When a motor drive is opened for wiring, three live output bars would lie within reach, and relay cables could rest on them. A guard has to cover them.

Positions are from the middle bar (x), the line of two earthed pillars (y) and the pillars' tops (z):

1. The pillars stand at x = ±53, y = 0, with M4 threads in their tops.
2. The bars lie between z = -18 and -15, within x = ±57.5, and end at y = 51.5. Screw heads on them reach z = -7.5. Under their upper ends, at x = -50, 0 and 50 and y = 42.5, bare live sleeves 14 mm across run down to current sensors, whose tops are at z = -53.
3. Below y = -8 a terminal cover already protects them.
4. A hand pressing on the guard must not make it live.
5. Room: x = ±74, up to a steel tray at y = 77, and up to a circuit board at z = 15. Below lies a steel plate at z = -40 as far as y = 26, and beyond it the sensors.
6. The air around it reaches an estimated 70 °C.

We build 4,000 drives a year, with one guard each.

The guard must cover the bars from the front and both sides, and stay harmless when pushed. Sheet metal pressed in by 7.5 mm would touch a screw head and, being screwed to earthed pillars, short a live phase to earth under the hand, so I use 1 mm polycarbonate. It is cut flat on a steel-rule die, a cheap tool, and folded hot into a channel.

- The top rests on the pillars, 7.5 mm above the screw heads.
- The skirts stand 6.5 mm outside the bars. They hang 38 mm down as far as y = 28, 2 mm short of the steel plate, and 51 mm from there on, 2 mm short of the sensors. Skirts of 26 mm would reach 8 mm past the bars' undersides, but the live sleeves run on for 27 mm below that, and a finger from the side could touch them.
- The inner corner of the skirts' step has a radius of 2 mm, because polycarbonate cracks from sharp notches.
- The channel starts at y = -7, 1 mm past the end of the terminal cover, and ends at y = 65, 13.5 mm beyond the bars.
- Two 4.5 mm holes at x = ±53 take the screws. Both are near one end, so most of the guard overhangs; the skirts stiffen it there.
- The folds have an inside radius of 2 mm.

The model, in CadQuery:

```python
"""Bar guard. It keeps hands and relay cables off the motor bars.

Here y counts from the drive's lower rim, so the pillars stand at y = 204; x and z are as in the brief.
"""

import cadquery as cq

CLEAR = {3: 3.4, 4: 4.5, 5: 5.5, 6: 6.6}  # clearance holes
GUARD_Y = (197, 269)
GUARD_HALF = 64
GUARD_SKIRT = 51  # down to the current sensors
GUARD_SHORT_SKIRT, GUARD_STEP_Y = 38, 232  # down to the steel plate, as far as this y
GUARD_T = 1
GUARD_POSTS = [(s * 53, 204) for s in (-1, 1)]


def rounded_block(half, top, radius):
    """Block over the guard's length, with its two long top edges rounded."""
    return (
        cq.Workplane("XY", origin=(0, low, -GUARD_SKIRT))
        .box(2 * half, high - low, GUARD_SKIRT + top, centered=(True, False, False))
        .edges("|Y and >Z")
        .fillet(radius)
    )


low, high = GUARD_Y
plate_room = (  # the steel plate lies here, under the shorter part of the skirts
    cq.Workplane("XY", origin=(0, 0, -GUARD_SKIRT))
    .box(3 * GUARD_HALF, GUARD_STEP_Y, GUARD_SKIRT - GUARD_SHORT_SKIRT, centered=(True, False, False))
    .edges("|X and >Y and >Z")
    .fillet(2 * GUARD_T)
)
guard = (
    rounded_block(GUARD_HALF + GUARD_T, GUARD_T, 3 * GUARD_T)
    .cut(rounded_block(GUARD_HALF, 0, 2 * GUARD_T))
    .cut(plate_room)
    .copyWorkplane(cq.Workplane("XY", origin=(0, 0, GUARD_T)))
    .pushPoints(GUARD_POSTS)
    .hole(CLEAR[4])
)

result = guard
```
